A robot's shoulder motor lies in a round cast barrel, and the barrel's open end needs a closure. The end face is a flat ring, 174 mm inside and 208 mm outside. It has four M5 threads, 9 mm deep, on a 191 mm circle, at 45° to the level. The motor, 100 mm square, stops 3 mm short of that face.

The closure carries no load, but people will knock it with trolleys and tools, and lint and oil mist must stay out. Fitters take it off to change the motor, and the same short screws should go back each time. It is seen from the aisle, so it should look finished without painting. Nothing nearby limits its height. Quantity: 1,000 a year.

With no load to carry and 1,000 to make each year, a black ABS moulding suits: it needs no paint and gives a little when knocked. The mould has two halves that part at the rim.

The cap is a shallow dome, 206 mm across and 38 mm high, with 3 mm walls. Its rim stays about 1 mm inside the barrel's edge and lies wholly over the ring. The sides lean by 6° so that it leaves the mould easily, and the outer edge is rounded to 12 mm.

The screws don't pass the whole height. Four wells take them down to floors 4 mm thick, so M5 × 10 is long enough. The wells open to the outside and draw in the mould's own direction, without slides. A small flat on the rim, 2.8 mm high, takes the gate, so its trimmed mark stays off the sealing face.

A bare rim wouldn't keep oil mist and fine lint out: it is hard, a moulding this wide can warp by a few tenths of a millimetre, and the screws stand 135 mm apart. So the cap sits on a flat gasket of closed-cell nitrile sponge, 2 mm thick, 176 mm inside and 206 mm outside, with four 9.5 mm holes on the 191 mm circle. One side is self-adhesive and stays on the cap when fitters take it off.

Sponge alone would give the screws nothing firm to stop on. A foot round each screw hole, 8.5 mm across and 1 mm high, therefore passes through the gasket and meets the iron. The feet set the squeeze to 1 mm, and 2.75 mm of sponge runs past each hole on the inside and on the outside. Floor and foot take 5 mm of the M5 × 10 screws and leave 5 mm of thread, which is enough for a cap without load.

CAD program (CadQuery, mm):

```python
"""J2 cap, for the barrel of the shoulder joint (J2).

Its rim lies on z = 0, on a gasket, and its feet stand on the barrel's end face, at z = -1.
Z points out of the barrel, which is level on the robot.
"""

import math
import cadquery as cq

COVER_WALL = 3
GATE_FLAT = 2.8  # height of the upright flat on the rim of a cap or cover, at which its gate is trimmed
CLEAR = {3: 3.4, 4: 4.5, 5: 5.5, 6: 6.6, 8: 9, 10: 11, 12: 13.5, 14: 15.5}
CAP_HEAD = {3: (5.5, 2.5), 4: (7, 3), 5: (8.5, 4), 6: (10, 5), 8: (13, 6), 10: (16, 8), 12: (18, 10), 14: (21, 12)}  # ISO 4762: head, key


def lean(height, draft):
    """What a drafted wall of that height loses."""
    return height * math.tan(math.radians(draft))


J2_CAP_TAPS = (191, 4, 45, 5)  # bolt circle, count, start angle, size
J2_CAP, CAP_DRAFT = (103, 38, 12), 6  # radius, height, edge radius; degrees that the sides lean

circle, count, start, size = J2_CAP_TAPS


def screw_wells(radius, seat, height, reach=12):
    """Open-sided wells that take a cover's screws down to its rim."""
    return (
        cq.Workplane("XY", origin=(0, 0, seat))
        .polarArray(circle / 2 + reach / 2, start, 360, count)
        .slot2D(reach + 2 * radius, 2 * radius)
        .extrude(height, taper=-1)
    )


WELL_FLOOR, WELL_ROOM = 4, 1.2
CAP_FOOT = (CAP_HEAD[5][0], 1)  # diameter, height; the feet pass through the sponge gasket, 2 thick, and set what it is squeezed to


def cap_body(size, wall=0):
    radius, height, edge = size
    return (
        cq.Workplane("XZ")
        .polyline([
            (0, 0),
            (radius - wall, 0),
            (radius - wall - lean(height - wall, CAP_DRAFT), height - wall),
            (0, height - wall),
        ])
        .close()
        .revolve(360, (0, 0, 0), (0, 1, 0))
        .faces(">Z")
        .edges()
        .fillet(edge - wall)
    )


gate = cq.Workplane("XY", origin=(J2_CAP[0] - lean(GATE_FLAT, CAP_DRAFT), 0, 0)).box(
    10, 40, 100, centered=(False, True, True)
)
well_radius = CAP_HEAD[size][0] / 2 + WELL_ROOM

body = cap_body(J2_CAP).cut(gate)
room = cap_body(J2_CAP, COVER_WALL).cut(screw_wells(well_radius + COVER_WALL - 0.5, -1, 50))

# feet, rooted in the wells' floors
feet = (
    cq.Workplane("XY", origin=(0, 0, -CAP_FOOT[1]))
    .polarArray(circle / 2, start, 360, count)
    .circle(CAP_FOOT[0] / 2)
    .extrude(CAP_FOOT[1] + 1)
)

screw_holes = (
    cq.Workplane("XY", origin=(0, 0, WELL_FLOOR))
    .polarArray(circle / 2, start, 360, count)
    .circle(CLEAR[size] / 2)
    .extrude(-(WELL_FLOOR + CAP_FOOT[1]))
)

result = (
    body
    .cut(screw_wells(well_radius, WELL_FLOOR, 50))
    .cut(room)
    .union(feet)
    .cut(screw_holes)
)
```
